This part turns at the end of a robot's forearm, carries a tilting hand and leads two nested shafts to greased bevel gears where the forearm and tilt axes cross. All sizes are from that crossing. A 127 mm ring with a 97.9 mm spigot, 2.5 mm long, joins it 125 mm behind. A 47 mm bearing bush with the shafts enters there and reaches to 54 mm behind. The tilt reducer, 60 mm pilot, seats 49 mm out to one side, and a bush of 36 mm pilot 49 mm out on the other. A 22 mm bearing sits from 35 to 42 mm ahead, and a pressed-in cap seals its bore in front. The hand's cheeks pass 50.5 mm out on both sides. It swings ±130° and then needs a soft stop; its web comes within 37 mm of the forearm axis, 52 mm behind. Peak torques are 200 Nm about the forearm and 130 Nm about the tilt axis, in coolant mist; 1,500 a year.

Four bores must meet in one closed, grease-tight room, and the outside must narrow where the hand swings in. A casting gives both shapes at once. At 1,500 a year A356 is sand cast on a single core, and the bores and faces are milled.

The head is round, 54 mm in radius, with about 12 mm of wall round the gear room. Its side faces at 49 mm leave 1.5 mm to the hand's cheeks. Behind it the neck narrows to 66 mm. That passes the hand's web at full tilt, and still leaves 9.5 mm of metal round the 47 mm bore.

Toward the ring the body widens to a 7 mm flange. Four milled pockets bare the flange for twelve M5 screws, driven from outside. Two spot-faced M6 threads on the rear flanks take thin pads that stop the hand. These 3 mm pads meet it at 132°. Beside a 69 mm neck its web would then be less than 1 mm off, and would strike once the pads give by 1 to 2 mm. So the neck is 66 mm wide, and its flanks stay slim from 40 to 90 mm behind, where the web swings in. The spot faces are 36 mm wide: 22 mm would do for the pads, but the hand's nose would then strike the flank behind them after 2 mm. That leaves over 2 mm all along the flanks, and metal stays clear of metal until a pad has given 2.5 of its 3 mm. A notch on the head gives the tilt axis its zero, and an M10 plug closes the grease hole.

CAD program (CadQuery, mm):

```python
"""Wrist body."""

import math
import cadquery as cq

STOCK, DRAFT, PRINT = 3, 2, 40  # machining stock, draft and length of core prints on the castings
PITCH = {4: 0.7, 6: 1}
CLEARANCE = {5: 5.5}


def polar(radius, angle):
    return radius * math.cos(math.radians(angle)), radius * math.sin(math.radians(angle))


def ring(radius, count, start=0):
    return [polar(radius, start + 360 * k / count) for k in range(count)]


def lean(height, angle=DRAFT):
    return height * math.tan(math.radians(angle))


PRESS = 0.01
CENTRE = [(0, 0)]
A5_PILOT, A5_PLAY, A5_CASE_RING = 60, 0.06, ring(37.5, 8, 22.5)
BODY_REAR = -125
COLLAR_SPIGOT = 98
BODY_SCREW_ANGLE, BODY_SCREW_STEP = 34, 12
BODY_SCREWS = [polar(56, side + way * BODY_SCREW_ANGLE + k * BODY_SCREW_STEP) for side in (90, 270) for way in (-1, 1) for k in (-1, 0, 1)]
HEAD_RADIUS, HEAD_HALF, GEAR_ROOM, BODY_FLANGE, BODY_DRAFT = 54, 49, (42, 33), 7, 1.5
BODY_ROWS = [
    (-131, 63, -63, 63, 0, 0),
    (-120, 60, -62, 62, 0.05, 0.05),
    (-110, 53.5, -61.5, 60.5, 0.16, 0.16),
    (-100, 47.5, -60, 58, 0.26, 0.26),
    (-90, 42, -57, 55.5, 0.32, 0.34),
    (-80, 38, -53, 53.5, 0.37, 0.42),
    (-70, 35, -50, 51, 0.41, 0.51),
    (-60, 33, -49.5, 49.5, 0.45, 0.62),
    (-50, 33, -50.5, 50.5, 0.5, 0.77),
    (-40, 37, -51.5, 51.5, 0.56, 0.9),
    (-30, 45, -52, 52, 0.62, 0.96),
    (-20, 50, -52, 52, 0.65, 0.98),
    (-10, 53, -52, 52, 0.66, 0.98),
    (0, HEAD_RADIUS, -52, 52, 0.66, 0.98),
]
ROUND_CORNER = [(1, 0.33), (0.87, 0.63), (0.63, 0.87), (0.33, 1)]  # the inner poles of a quarter ellipse
SCREW_POCKET, SCREW_POCKET_FLOOR = (52, 40), 50
QUILL_PILOT, CARTRIDGE_PILOT, QUILL_SCREWS, CARTRIDGE_SCREWS = 47, 36, ring(29, 4, 45), ring(23, 4, 45)
NOSE_BEARING_AT = 35
A5_GAUGE_Z = 36
A5_BUFFER_ANGLE = 62

# Working faces; their normals point out of the metal
ABOUT_X = cq.Plane((0, 0, 0), (0, 0, 1), (1, 0, 0))
BODY_REAR_FACE = cq.Plane((BODY_REAR, 0, 0), (0, 0, 1), (-1, 0, 0))
QUILL_FACE = cq.Plane((BODY_REAR + 3, 0, 0), (0, 0, 1), (-1, 0, 0))
REDUCER_FACE = cq.Plane((0, 0, HEAD_HALF), (1, 0, 0), (0, 0, 1))
TRUNNION_FACE = cq.Plane((0, 0, -HEAD_HALF), (1, 0, 0), (0, 0, -1))
NOSE_FACE = cq.Plane((HEAD_RADIUS, 0, 0), (0, 1, 0), (1, 0, 0))
SHAFT_FACE = cq.Plane((NOSE_BEARING_AT, 0, 0), (0, 1, 0), (1, 0, 0))
A5_BUFFER_FACES = [cq.Plane((-101, side * 47, 0), (0, 0, 1), (*polar(1, side * A5_BUFFER_ANGLE), 0)) for side in (-1, 1)]


def spun(plane, outline, points=CENTRE):
    """The solids that an outline of (radius, z) sweeps about the plane's normal at each point."""
    tool = cq.Workplane("XZ").polyline(outline).close().revolve(360, (0, 0, 0), (0, 1, 0)).val()
    return cq.Workplane(plane).pushPoints(points).eachpoint(lambda loc: tool.moved(loc), True)


def seat(plane, d, depth=0, stock=0, lead=0):
    """A milled round face or recess. lead: the chamfer at the mouth of a fit."""
    r = d / 2
    mouth = [(r, -lead), (r + lead, 0)] if lead else [(r, stock)]
    return spun(plane, [(0, -depth), (r, -depth), *mouth, (0, mouth[-1][1])])


def drilled(plane, points, d, depth):
    """A pattern of plain holes that run through the metal."""
    return spun(plane, [(0, 0), (d / 2, 0), (d / 2, -depth), (0, -depth)], points)


def tapped(plane, points, size, depth):
    """A pattern of blind tapped holes."""
    r, pilot = size / 2, (size - PITCH[size]) / 2
    bottom = depth + 3 * PITCH[size]
    tip = bottom + pilot * math.tan(math.radians(20))
    return spun(plane, [(0, 0), (r, 0), (r, -depth), (pilot, -depth), (pilot, -bottom), (0, -tip)], points)


def body_section(x, half, bottom, top, below, above):
    """A drafted section; a squareness of 0 gives an ellipse, and 1 a tight corner."""
    section = cq.Workplane("YZ", origin=(x, 0, 0))
    for side, height, square, way in ((1, top, above, 1), (-1, top, above, -1), (-1, bottom, below, 1), (1, bottom, below, -1)):
        poles = [(1, 0), *((u + square * (1 - u), v + square * (1 - v)) for u, v in ROUND_CORNER), (0, 1)]
        section = section.bezier([(side * u * (half - lean(abs(v * height), BODY_DRAFT)), v * height) for u, v in poles[::way]])
    return cq.Face.makeFromWires(section.wire().val()).clean()


def wrist_body_skin():
    sections = [body_section(*row) for row in BODY_ROWS]
    skin = cq.Solid.makeLoft([section.outerWire() for section in sections])
    near_side = cq.Solid.makeBox(20, 100, 200, cq.Vector(-10, -100, -100))
    half_section = sections[-1].intersect(near_side).Faces()[0]
    crown = cq.Solid.revolve(half_section, 180, cq.Vector(0, 0, 0), cq.Vector(0, 0, 1))
    return cq.Workplane(obj=skin).union(cq.Workplane(obj=crown))


def wrist_body_core():
    (radius, half), end, corner = GEAR_ROOM, HEAD_HALF + 20, 8
    room = (
        cq.Workplane("XZ")
        .moveTo(0, -end)
        .lineTo(14, -end)
        .lineTo(15, -half)
        .lineTo(radius - corner, -half)
        .tangentArcPoint((radius, -half + corner), relative=False)
        .lineTo(radius, half - corner)
        .tangentArcPoint((radius - corner, half), relative=False)
        .lineTo(27, half)
        .lineTo(26, end)
        .lineTo(0, end)
        .close()
        .revolve(360, (0, 0, 0), (0, 1, 0))
    )
    nose = cq.Workplane("YZ", origin=(NOSE_BEARING_AT - 3, 0, 0)).circle(34 / 2).extrude(20)
    r = QUILL_PILOT / 2 - STOCK
    quill = spun(ABOUT_X, [(0, BODY_REAR - PRINT - 1), (r, BODY_REAR - PRINT), (r, 0), (0, 0)])
    return room.cut(nose).union(quill)


def notch(length, depth=2, stock=1):
    """A 90 degree mastering notch along the X axis. The tilt axis stands at zero when the gauge pin is deepest in it."""
    reach = depth + stock
    vee = cq.Workplane("YZ").polyline([(0, -depth), (reach, stock), (-reach, stock)]).close().extrude(length / 2, both=True)
    for way in (1, -1):
        vee = vee.union(
            cq.Workplane("YZ", origin=(way * length / 2, 0, 0))
            .polyline([(0, -depth), (0, stock), (-way * reach, stock)])
            .close()
            .revolve(180, (0, 0, 0), (0, 1, 0))
        )
    return vee


body = wrist_body_skin().cut(wrist_body_core())

# Rear face, collar register and quill bore
body = (
    body.cut(seat(BODY_REAR_FACE, 136, stock=7))
    .cut(seat(BODY_REAR_FACE, COLLAR_SPIGOT, 3, lead=0.5))
    .cut(seat(QUILL_FACE, QUILL_PILOT, 90, lead=0.5))
    .cut(tapped(QUILL_FACE, QUILL_SCREWS, 4, 9))
)

# Reducer and trunnion seats
body = (
    body.cut(seat(REDUCER_FACE, 124, stock=STOCK + 1))
    .cut(seat(REDUCER_FACE, A5_PILOT + A5_PLAY, 18, lead=0.5))
    .cut(tapped(REDUCER_FACE, A5_CASE_RING, 4, 9))
    .cut(seat(TRUNNION_FACE, 124, stock=STOCK + 1))
    .cut(seat(TRUNNION_FACE, CARTRIDGE_PILOT, 18, lead=0.5))
    .cut(tapped(TRUNNION_FACE, CARTRIDGE_SCREWS, 4, 10))
)

# Nose bearing and shaft way
body = (
    body.cut(seat(NOSE_FACE, 22 - PRESS, HEAD_RADIUS - NOSE_BEARING_AT, stock=1))
    .cut(drilled(SHAFT_FACE, CENTRE, 18, 5))
)

# The spot faces are wider than the pads, and clear the hand's nose while it presses them
for place in A5_BUFFER_FACES:
    body = body.cut(seat(place, 36, stock=6)).cut(tapped(place, CENTRE, 6, 10))

# Screw pockets
for angle in (side + way * BODY_SCREW_ANGLE for side in (0, 180) for way in (-1, 1)):
    floor = cq.Plane(
        (BODY_REAR + BODY_FLANGE + SCREW_POCKET[0] / 2, *polar(SCREW_POCKET_FLOOR - 0.5, angle)),
        (1, 0, 0),
        (0, *polar(1, angle)),
    )
    pocket = cq.Sketch().rect(*SCREW_POCKET).vertices().fillet(4.5)
    body = body.cut(cq.Workplane(floor).placeSketch(pocket).extrude(0.5 + 14))

# Collar screws
body = body.cut(drilled(BODY_REAR_FACE, BODY_SCREWS, CLEARANCE[5], BODY_FLANGE + 0.5))

# Mastering notch
notch_face = cq.Plane((HEAD_RADIUS - lean(A5_GAUGE_Z), 0, A5_GAUGE_Z - 2), (0, 0, 1), (1, 0, 0))
body = body.cut(cq.Workplane(obj=notch(6).val().moved(cq.Location(notch_face))))

# Grease plug
plug_face = cq.Plane((0, -HEAD_RADIUS, -12), (1, 0, 0), (0, -1, 0))
plug_depth = HEAD_RADIUS - GEAR_ROOM[0] + 1
body = body.cut(spun(plug_face, [(0, 1), (15 / 2, 1), (15 / 2, -5.5), (10 / 2, -5.5), (10 / 2, -plug_depth), (0, -plug_depth)]))

result = body
```
